Inside a cryopump's inlet, a louver hangs by four arms from the wall of a cold copper screen, and each arm needs a block on that wall to fix it and to take away about 1 W at 65 to 80 K. The wall is a cylinder of 93 mm inside radius; the arm ends in a flat pad 10 mm across with a 4.5 mm hole, 87.5 mm from the same axis, and the block stands behind the pad, on the side away from the inlet. The louver must come off for cleaning, gas has to flow past the block, everything is in high vacuum with a 70 °C bake, and at four to a pump we need 1,600 a year.

Each block turns a curved wall into a flat, threaded seat that conducts heat. It is milled from OFHC copper, silver-soldered to the wall and nickel-plated.

The back is cut to a radius of 92.95 mm, which leaves 0.05 mm for solder all over the joint. With a flat back, only the two edges would touch the wall.

The block is 12 mm wide and about 10.5 mm deep, just enough to cover the whole 10 mm pad, so it blocks little gas. At 10 mm high it has 120 mm² of solder joint. The heat warms it by less than 0.1 K: 1 W × 5.5 mm / (120 mm² × 0.5 W/mm·K).

An M4 thread lets the louver be unscrewed. It lies 87.5 mm from the pump's axis, with 3 mm of copper in front of it and 3.4 mm behind. It runs right through, so no air is trapped under the screw.

The part in FreeCAD (millimetres):

```python
"""Shield lug.

The origin is on the thread's axis, in the face toward the pad. x points out to the wall and z away from the inlet;
the pump's axis is at x = -87.5.
"""

import math

import FreeCAD as App
import Part
from FreeCAD import Vector

BRAZE_GAP = 0.1
SHIELD_R = 93
LUG_L, LUG_W, LUG_H = 10.5, 12, 10
LOUVER_PCD = 175


def bore(d, z0, z1):
    return Part.makeCylinder(d / 2, abs(z1 - z0), Vector(0, 0, min(z0, z1)))


# The outer end follows the shield, less half the braze gap
arc_r = SHIELD_R - BRAZE_GAP / 2
arc_x = -LOUVER_PCD / 2
x_back = SHIELD_R - LUG_L - LOUVER_PCD / 2
x_corner = arc_x + math.sqrt(arc_r**2 - (LUG_W / 2) ** 2)

lower = Vector(x_corner, -LUG_W / 2, 0)
upper = Vector(x_corner, LUG_W / 2, 0)
sides = Part.makePolygon([
    upper,
    Vector(x_back, LUG_W / 2, 0),
    Vector(x_back, -LUG_W / 2, 0),
    lower,
])
end = Part.Arc(lower, Vector(arc_x + arc_r, 0, 0), upper).toShape()
profile = Part.Face(Part.Wire(sides.Edges + [end]))

lug = profile.extrude(Vector(0, 0, LUG_H))
result = lug.cut(bore(4, 0, LUG_H))
Part.show(result)
```
